- Feeler across the end of a slow load carrier: when it touches a wall, it presses one or both of two safety switches.
- Datum: the vehicle's centre line.
- It hangs on two shoulder screws at 380 mm to each side, which slide in guides on the frame. Their M5 threads are 9.5 mm long and enter from the frame's side.
- It can move 6 mm toward the guides. A switch opens after 2 mm, against a 15 N spring.
- It should cover the 800 mm wide frame. The tyres stand 540 mm out to each side.
- A touch may come anywhere along it, also in the middle. Knocks must not leave it bent.
- Rain, mud, stones. 120 a year.

A plain round rod is enough, since the screws do the guiding. It is sawn to 815 mm, which covers the frame with 7.5 mm to spare at each end. It does not cover the tyres, which stand some 130 mm further out, and from about 5° of steering up to full lock one of them reaches a wall before the rod does. What meets only a tyre presses no switch, so there the driver must stop the carrier. A longer rod would cure that only in part: with the wheels straight it would lead the tyres by 36 mm, but from about 5° on a tyre would still come first, and it would still miss whatever is lower than itself.

The diameter is 10 mm. The screws' 9.5 mm threads then end inside the rod, and nothing stands out in front. The two M5 holes lie at the supports, where a push in the middle causes no bending.

A touch in mid-span must load both springs, 30 N. Over 760 mm the rod gives by about 2.7 mm, so the switches open after some 5 mm at the middle.

Knocks decide the material. At 10 mm, mild steel would stay bent after about 120 N in the middle. Tempered 42CrMo4, with a yield of some 900 MPa at this thickness, springs back from about 460 N. It is bought tempered, so it needs only sawing, tapping and zinc plating.

The model, in CadQuery:

```python
"""Trip bar. It is drawn along z, which runs across the vehicle; z = 0 is the vehicle's centre line, and the screws lie along x."""

import cadquery as cq

SIDES = (-1, 1)  # near, far
TRIP_Y = 380
TRIP_D = 10
TRIP_L = 815


def make_trip_bar():
    holes = (
        cq.Workplane("YZ")
        .workplane(offset=-TRIP_D)
        .pushPoints([(0, s * TRIP_Y) for s in SIDES])
        .circle(5 / 2)
        .extrude(2 * TRIP_D)
    )
    return cq.Workplane("XY").cylinder(TRIP_L, TRIP_D / 2).cut(holes)


result = make_trip_bar()
```
